- First of several hollow tail sections of a swimming toy whale; it sways freely and passes the propellers' water.
- Datum, mm: x aft from its front pivot, y from the midline, z from the keel.
- Head, ahead: rim at x -4, body 34 wide, 35 high. Pins 3.2 thick on the pivot reach up from z 32.6 to 34.1 and down from z 2.4 to 0.9. Swing ±16°.
- Next section: pivots at x 24.5, ±28°. Its eyes are 2.9 wide: one opens upward from a flat at z 31.6, 1.5 deep; one downward from z 3.9. It is 30 wide.
- Two 12 propellers, fixed to the head, turn 10.5 behind the front pivot at y ±7.6, z 11.4.
- Loads: 70 N pull along the tail, at z 23; 110 N squeeze wanted.
- Fresh water. 100,000 a year.

The blade tips reach 13.6 mm from the midline. At 16 degrees of swing a closed flank would come in to about 12.0 mm and be struck, so each flank gets an arched port about 12 mm wide. It runs on under the belly to 5.5 mm from the midline and also feeds the propellers.

The ring is injection moulded in ABS, 2.2 mm thick, cored from the front, with a side slide for each port. Its front eyes are 3.5 mm, for 0.3 mm of play. The flanks are swept back to allow the swing, and then act as stops.

At the rear two tongues, 4.6 x 1.8 mm, carry 2.6 mm pins and are braced by gussets. The pull acts nearer the upper pin, which takes 48 N of it: 80 N mm over 2.3 mm³ plus tension gives about 41 MPa. That is at the yield of ABS, so the pull is to be tested. Ramps on the pins' backs let the next section snap on.

The ports cost strength: I estimate that with a 1.4 mm wall the ring would let go of the head's pins at a squeeze of 43 N, 67 N short of the 110 N wanted. So the wall is 2.2 mm. It is 1.4 mm only where the head's tongues need the room: within 5 mm of the midline, from the front to 4 mm behind the pivot. Stiffness goes with the cube of the thickness, here 3.9 times, which gives 167 N at best. But about a quarter of the give is near the midline, where the thin front leaves a gain of some 1.7 times: 1 / (0.75 / 3.9 + 0.25 / 1.7) makes 2.9 times in all, or 125 N. That meets 110 N by estimate only, so a sample is to be squeezed with 110 N. The ring also takes about three times the push to snap on to the head, and is put on with a hand press.

The part in CadQuery (millimetres):

```python
"""Ring 1."""

import math
import cadquery as cq

WALL = 1.2
RING_WALL = 2.2  # keeps the eyes on the head's pins when the ring is squeezed
TONGUE_WALL, TONGUE_ROOM = 1.4, (4, 5)  # thinner where the head's tongues swing: as far behind the pivot, and to each side of the midline
DRAFT = 1
CORE_DRAFT = 0.6  # ribs, bosses and bores
RINGS = [
    [(-5, 17.0, 0.3, 35.0, 13, 2.15, 2.4, 0.6, 6), (8, 16.7, 0.7, 34.75, 13.5, 2.1, 2.35, 0.8, 6), (23, 16.1, 1.3, 34.45, 14.5, 2.05, 2.3, 1.0, 6)],
    [(-5, 15.0, 1.5, 34.4, 15, 2, 2.3, 1.0, 5.5), (8, 14.6, 2.7, 34.0, 16, 1.95, 2.2, 1.1, 5.5), (23, 13.6, 4.7, 33.4, 17.3, 1.95, 2.1, 1.1, 5)],
    [(-5, 12.7, 4.9, 33.4, 17.7, 1.95, 2.1, 0.9, 5), (8, 11.6, 7.0, 32.7, 19.0, 2, 2.05, 0.7, 4.5), (23, 9.8, 9.5, 31.8, 20.4, 2.05, 2, 0.5, 4)],
    [(-5, 9.7, 10.1, 31.8, 20.8, 2.05, 1.95, 0.4, 4), (5.5, 7.9, 13.0, 30.3, 21.8, 2.1, 1.9, 0.3, 3), (13.5, 5.9, 15.9, 28.6, 22.6, 2.1, 1.85, 0.2, 3),
     (20.5, 3.9, 18.7, 26.9, 23.2, 2.1, 1.9, 0, 3), (25.5, 2.2, 21.0, 25.6, 23.5, 2, 2, 0, 3), (27.5, 1.0, 22.3, 24.7, 23.5, 2, 2, 0, 3)],
]
REACH = 4  # from a link's rear rim to the next pivot
LINKS = (24.5, 25.5, 25.5)
SWING = (16, 28, 28, 25)  # each way, until the swept flank meets the rim ahead
SIDE_GAP = 4.7
NOSE_RUN = 2.2  # where a link's rounded front meets its flanks
PINS = (3.2, 2.6, 2.6, 2)
PIN_PLAY, END_PLAY, PIN_BITES = 0.3, 0.2, (1.3, 1.2, 1.2, 0.8)
PIN_LAND, PIN_LEAD_IN = 0.4, 30  # a pin is straight in front; behind, it is straight for this depth in its eye, and then a ramp of that angle
MOUTH_RAMP = (1.2, 0.7)  # length and height of the lead-in under a link's nose
CEILINGS = (32.8, 31.6, 30.5, 28.5)  # flats that hold the eyes
FLOORS = (2.2, 3.9, 7.8, 13.9)
TONGUE_WS, TONGUE_T = (6.4, 4.6, 4.6, 6.2), 1.8
GUSSET_L, GUSSET_T = 7, 1.2
SOCKET_DEPTH = 1.5  # blind upper eyes of the second and third sections; this ring's upper eye goes right through
PORT_X, PORT_W, PORT_ZS = 9.8, 12.4, (-3, 17.5)
PORT_SILL, PORT_R = 5.5, 3.5  # the ports reach under the belly, as far in as the sill


def running(steps):
    """Distances from the start to the end of each step."""
    ends = [0]
    for step in steps:
        ends.append(ends[-1] + step)
    return ends


def row_on(rows, share):
    """The row that lies that share of the way along curves which pass through the given rows and never overshoot them."""
    steps = [math.hypot(b[0] - a[0], max(abs(v - u) for u, v in zip(a[1:4], b[1:4]))) for a, b in zip(rows, rows[1:])]
    rates = [[(v - u) / h for u, v in zip(a, b)] for a, b, h in zip(rows, rows[1:], steps)]
    slopes = [rates[0], *([2 * p * q / (p + q) if p * q > 0 else 0 for p, q in zip(a, b)] for a, b in zip(rates, rates[1:])), rates[-1]]
    ends = running(steps)
    k = min(sum(end <= share * ends[-1] for end in ends), len(steps)) - 1
    h = steps[k]
    t = (share * ends[-1] - ends[k]) / h
    return tuple((1 + 2 * t) * (1 - t) ** 2 * a + t * (1 - t) ** 2 * h * p + t * t * (3 - 2 * t) * b + t * t * (t - 1) * h * q for a, b, p, q in zip(rows[k], rows[k + 1], slopes[k], slopes[k + 1]))


def even(rows, count):
    return [row_on(rows, k / (count - 1)) for k in range(count)]


def row_at(rows, x):
    low, high = 0, 1
    for _ in range(24):
        middle = (low + high) / 2
        low, high = (middle, high) if row_on(rows, middle)[0] < x else (low, middle)
    return row_on(rows, low)


def inset(rows, wall):
    """Rows one wall inside the given ones, as far as there is room."""
    inner = []
    for k, row in enumerate(rows):
        a, b = rows[max(k - 1, 0)], rows[min(k + 1, len(rows) - 1)]
        half, keel, crown = (wall * math.hypot(1, (b[i] - a[i]) / (b[0] - a[0])) for i in (1, 2, 3))
        inner.append((row[0], row[1] - half, row[2] + keel, row[3] - crown, *row[4:8], row[8] - wall / 2))
    return [r for r in inner if min(r[1], r[3] - r[4], r[4] - r[2]) > 0.9]


def skin_point(row, angle):
    """y and z of a row's outline, from -90 degrees at the keel to 90 at the crown."""
    _, half, keel, crown, mid, above, below, ridge, ridge_half = row
    c, s = math.cos(math.radians(angle)), math.sin(math.radians(angle))
    power = above if s > 0 else below
    r = (abs(c) ** power + abs(s) ** power) ** (-1 / power)
    y = half * r * c
    if s <= 0:
        return y, mid + (mid - keel) * r * s
    return y, mid + (crown - ridge - mid) * r * s + ridge * math.cos(math.pi / 2 * min(y / min(ridge_half, half), 1)) ** 2


def section(row, points):
    fine = [cq.Vector(row[0], *skin_point(row, k / 2 - 90)) for k in range(361)]
    run = running([(b - a).Length for a, b in zip(fine, fine[1:])])
    side = []
    for k in range(1, points):
        s = run[-1] * k / points
        i = sum(end <= s for end in run) - 1
        side.append(fine[i] + (fine[i + 1] - fine[i]) * ((s - run[i]) / (run[i + 1] - run[i])))
    loop = [fine[0], *side, fine[-1], *(cq.Vector(p.x, -p.y, p.z) for p in reversed(side))]
    return cq.Wire.assembleEdges([cq.Edge.makeSpline(loop, periodic=True, parameters=list(range(len(loop) + 1)))])


def lofted(rows, points=22):
    return cq.Workplane(obj=cq.Solid.makeLoft([section(row, points) for row in rows]))


def link_skin(k, wall=0):
    rows = even(RINGS[k], 5 if k < 3 else 14)
    return lofted(inset(rows, wall) if wall else rows, 24)


def mirrored(half):
    return [*half, *((x, -y) for x, y in reversed(half))]


def slab(points, width):
    """A side view in x and z, as thick as the width and centred on the midline."""
    return cq.Workplane("XZ", origin=(0, width / 2, 0)).polyline(points).close().extrude(width)


def web(rim, joint, way, skin):
    """Hangs a tongue from the crown (1) or stands it on the keel (-1)."""
    inner = (CEILINGS if way > 0 else FLOORS)[joint] - way * (END_PLAY + TONGUE_T)
    root = skin - way * 0.9
    return cq.Workplane(origin=(rim - WALL, -TONGUE_WS[joint] / 2, min(root, inner))).box(WALL, TONGUE_WS[joint], abs(root - inner), centered=False)


def gusset(rim, joint, way, skin):
    """Braces a ring's tongue against its crown (1) or keel (-1)."""
    inner = (CEILINGS if way > 0 else FLOORS)[joint] - way * (END_PLAY + TONGUE_T)
    return slab([(rim - WALL, inner), (rim - WALL, skin), (rim - WALL - GUSSET_L, skin), (rim - WALL - GUSSET_L, skin - way * WALL / 2)], GUSSET_T)


def tongue(rim, joint, way):
    """Reaches under the next link's skin. A pull bears square on its straight pin; only the pin's back has a ramp, to snap the link on."""
    face, pivot, pin_r = (CEILINGS if way > 0 else FLOORS)[joint] - way * END_PLAY, rim + REACH, PINS[joint] / 2
    tip, pin_h = pivot + pin_r + 0.9, END_PLAY + PIN_BITES[joint]
    thin = (tip - rim) * math.tan(math.radians(DRAFT))
    piece = (
        slab([(rim - WALL, face), (tip, face), (tip, face - way * (TONGUE_T - thin)), (rim, face - way * TONGUE_T), (rim - WALL, face - way * TONGUE_T)], TONGUE_WS[joint])
        .edges("|Z and >X")
        .fillet(1.8)
    )
    pin = cq.Workplane(origin=(pivot, 0, face)).circle(pin_r).extrude(way * pin_h)
    heel, run = face + way * (END_PLAY + PIN_LAND), 1 / math.tan(math.radians(PIN_LEAD_IN))
    ramp = slab([(pivot + pin_r + 0.1 * run, heel - way * 0.1), (pivot + pin_r + 0.1 * run, heel + way), (pivot + pin_r - run, heel + way)], 2 * (pin_r + 1))
    return piece.union(pin).cut(ramp)


def ahead_of(k):
    """All that lies ahead of a link's front rim: a round nose, flanks swept back by the swing, square cheeks."""
    sin, cos = math.sin(math.radians(SWING[k])), math.cos(math.radians(SWING[k]))
    flank = lambda run: (run * sin - REACH * cos, run * cos + REACH * sin)
    nose, cheek = flank(NOSE_RUN), flank((SIDE_GAP - REACH + REACH * cos) / sin)
    return (
        cq.Workplane(origin=(0, 0, -30))
        .polyline(mirrored([nose, cheek, (cheek[0], 60), (-40, 60)]))
        .threePointArc((NOSE_RUN * sin / (1 + cos) - REACH, 0), nose)
        .close()
        .extrude(100)
    )


def between_flats(k):
    """The space between a link's ceiling and floor, drafted for the core."""
    slope = math.tan(math.radians(CORE_DRAFT))
    return slab([*((x, CEILINGS[k] - x * slope) for x in (-8, 40)), *((x, FLOORS[k] + x * slope) for x in (40, -8))], 50)


def tongue_room(k):
    """The part of that space in which the tongues from ahead swing, drafted for the core."""
    end, half = TONGUE_ROOM
    front = half + (end + 10) * math.tan(math.radians(CORE_DRAFT))
    plan = cq.Workplane(origin=(0, 0, -40)).polyline([(-10, -front), (end, -half), (end, half), (-10, front)]).close().extrude(80)
    return between_flats(k).intersect(plan)


def mouth_ramps(k):
    """Lead-ins that lift a link's nose on to the pins."""
    length, height = MOUTH_RAMP
    nose = NOSE_RUN * math.tan(math.radians(SWING[k] / 2)) - REACH
    side = [(nose + 2 * length, -height), (nose - length, 2 * height)]
    return slab([*((x, CEILINGS[k] + h) for x, h in side), *((x, FLOORS[k] - h) for x, h in reversed(side))], PINS[k] + 2 * PIN_PLAY)


def eyes_of(k):
    """Cutters for the upper and the lower eye of a link."""
    r, blind = (PINS[k] + PIN_PLAY) / 2, k in (1, 2)
    upper = cq.Workplane(origin=(0, 0, CEILINGS[k] - 1)).circle(r).extrude(1 + (SOCKET_DEPTH if blind else 6))
    return upper, cq.Workplane(origin=(0, 0, FLOORS[k] - 6)).circle(r).extrude(7)


def link(k):
    """A hollow tail link with its eyes; the three rings also carry the next joint's tongues."""
    upper, lower = eyes_of(k)
    shell = (
        link_skin(k)
        .cut(link_skin(k, RING_WALL).intersect(between_flats(k)))
        .cut(link_skin(k, TONGUE_WALL).intersect(tongue_room(k)))
        .cut(ahead_of(k))
        .cut(mouth_ramps(k))
        .cut(upper)
        .cut(lower)
    )
    if k < len(LINKS):
        rim = LINKS[k] - REACH
        shell = shell.cut(cq.Workplane("YZ", origin=(rim, 0, 0)).rect(100, 100).extrude(40))
        _, _, keel, crown, *_ = row_at(RINGS[k], rim)
        for way, skin in ((1, crown), (-1, keel)):
            brace = web(rim, k + 1, way, skin).union(gusset(rim, k + 1, way, skin))
            shell = shell.union(brace.intersect(link_skin(k, WALL / 2))).union(tongue(rim, k + 1, way))
    return shell


def port():
    """An arch in the flank that runs on under the belly, with round corners at the sill."""
    left, right, spring = PORT_X - PORT_W / 2, PORT_X + PORT_W / 2, PORT_ZS[1] - PORT_W / 2
    return (
        cq.Workplane("XZ", origin=(0, 18, 0))
        .moveTo(left, PORT_ZS[0])
        .lineTo(left, spring)
        .threePointArc((PORT_X, PORT_ZS[1]), (right, spring))
        .lineTo(right, PORT_ZS[0])
        .close()
        .extrude(18 - PORT_SILL, taper=DRAFT)
        .faces("<Y")
        .edges("not <Z")
        .fillet(PORT_R)
    )


ring = link(0).cut(port()).cut(port().mirror("XZ"))  # pass water, and clear the blades as the ring swings

result = ring
```
